A small rescue robot has a ladder-shaped lower frame, and this part is its rung. Distances run from the part's right-hand end.
- It fits between two 20 mm square side rails whose inner faces are 240 mm apart, with its top flush with theirs.
- One corner bracket at each end takes an M4 screw in an upright side face, 12 mm from the end and at mid-height.
- A deck lies on top, held by M4 screws at 35 and 180 mm.
- The front one also carries the arms' torso on M4 screws at 95 and 145 mm, which press down with 100 N in all.
- Students will add clips and brackets at places not yet known.
- Use is indoors and on dry paving.
- Four are needed a year.

The known screws sit on two faces, and more will come at places nobody can name yet. A plain tube would need new holes each time. I take 20 × 20 mm extruded 6063 profile with a 6 mm slot in every side, so an M4 slot nut can sit anywhere along it.

The only work is sawing to 240 mm with square ends, since these butt against the side rails and set the frame's width. No holes are drilled.

The front rail is the loaded one. Its 100 N splits over two points 95 mm from the ends: 50 × 95 = 4.8 N m. The section's second moment is about 7,200 mm⁴, so the stress is about 7 MPa. The same bar serves all four places.

The model, in CadQuery:

```python
"""Cross rail."""

import cadquery as cq

RAIL, RAIL_R, RAIL_CORE = 20, 1.5, 4.2
SLOT_W, SLOT_LIP, SLOT_ROOM, SLOT_WALL, SLOT_DEPTH = 6.2, 1.6, 11, 1.7, 6.1
FRAME_W = 280
INNER_Y = FRAME_W / 2 - RAIL

face, floor = RAIL / 2, RAIL / 2 - SLOT_DEPTH
knee = face - SLOT_LIP - SLOT_WALL
slot = [(SLOT_W / 2, face + 1), (SLOT_W / 2, face - SLOT_LIP), (SLOT_ROOM / 2, face - SLOT_LIP), (SLOT_ROOM / 2, knee), (SLOT_ROOM / 2 - knee + floor, floor)]

rail = (
    cq.Workplane("XY")
    .rect(RAIL, RAIL)
    .circle(RAIL_CORE / 2)
    .extrude(2 * INNER_Y)
    .edges("|Z and (not %CIRCLE)")
    .edges(cq.selectors.BoxSelector((-RAIL_CORE, -RAIL_CORE, -1), (RAIL_CORE, RAIL_CORE, 2 * INNER_Y + 1)) - cq.selectors.BoxSelector((-RAIL_CORE, -RAIL_CORE, -1), (RAIL_CORE, RAIL_CORE, 2 * INNER_Y + 1)))
    .end(2)
) if False else (
    cq.Workplane("XY")
    .rect(RAIL, RAIL)
    .extrude(2 * INNER_Y)
    .edges("|Z")
    .fillet(RAIL_R)
    .faces(">Z")
    .workplane()
    .hole(RAIL_CORE)
)

groove = (
    cq.Workplane("XY")
    .polyline(slot[::-1] + [(-x, y) for x, y in slot])
    .close()
    .extrude(2 * INNER_Y)
)
for i in range(4):
    rail = rail.cut(groove.rotate((0, 0, 0), (0, 0, 1), 90 * i))

result = rail
```
